Users focus a microscope's condenser with this knob, which sits on the left end of a cross shaft under the stage. Distances run outward from the face of the block in which the shaft turns.
- Shaft: 5.95 mm, ends at 17 mm, with an M3 thread in its end. The knob must not slip on it at 40 N mm.
- Spring washer, 6.4 x 12 mm: lies between block and knob in a 0.6 mm gap and pushes with 30 N.
- End screw: head 10 mm across and 1.8 mm thick, seated at 17.2 mm and flush with the knob's outer face.
- Focus carriage: a flat face 8.5 mm behind the shaft's axis, reaching out to 8 mm.
- Turned with two fingers, less than one turn.
- Wiped with 70% ethanol, at 5 to 40 °C.
- 2,000 a year.

The carriage beside the shaft gives the knob its two diameters. A comfortable 21 mm grip has a radius of 10.5 mm and would strike the carriage face 8.5 mm away. The grip therefore starts at 10 mm, 2 mm beyond the carriage's edge, and a 13 mm boss bridges the distance with 2 mm to spare behind it.

The boss also covers the 12 mm washer. Its wall of 3.5 mm holds an M3 set screw, which keeps the knob from turning on the shaft.

The grip is 9 mm long and knurled. At its rim 40 N mm needs 40 / 10.5 = 3.8 N, easy for two fingers.

A recess of 10.2 x 1.8 mm in the outer face takes the screw's head flush. The bore is 6 mm, a sliding fit, so the screw can draw the knob against the washer before the set screw is tightened.

Apart from the set screw's hole it is round, so I turn it from aluminium 6061 and anodise it black.

The part in OpenSCAD (millimetres):

```openscad
// Condenser knob. The shaft's axis is z; the block's face lies at z = -17, and outward is toward -z.

$fn = 96;

WAVE_GAP = 0.6;
BLOCK_X = 17;

LIFT_KNOB_X = -36;
LIFT_KNURL = [LIFT_KNOB_X + 9, LIFT_KNOB_X];

edge = 0.4;                     // chamfer on the square outside edges
top = -BLOCK_X - WAVE_GAP;
seat = LIFT_KNOB_X + 1.8;       // floor of the recess in the knob's face

knurl_r = 21 / 2;
neck_r = 13 / 2;
bore_r = 6 / 2;
recess_r = 10.2 / 2;

module turned_knob() {
    rotate_extrude()
        polygon([
            [recess_r, LIFT_KNOB_X + edge],
            [recess_r + edge, LIFT_KNOB_X],
            [knurl_r - edge, LIFT_KNURL[1]],
            [knurl_r, LIFT_KNURL[1] + edge],
            [knurl_r, LIFT_KNURL[0] - edge],
            [knurl_r - edge, LIFT_KNURL[0]],
            [neck_r, LIFT_KNURL[0]],
            [neck_r, top - edge],
            [neck_r - edge, top],
            [bore_r + edge, top],
            [bore_r, top - edge],
            [bore_r, seat + edge],
            [bore_r + edge, seat],
            [recess_r, seat]
        ]);
}

difference() {
    turned_knob();

    // set screw hole, through one side of the neck
    translate([0, 0, LIFT_KNOB_X + 13.5])
        rotate([0, 90, 0])
            cylinder(d = 3, h = 8);
}
```
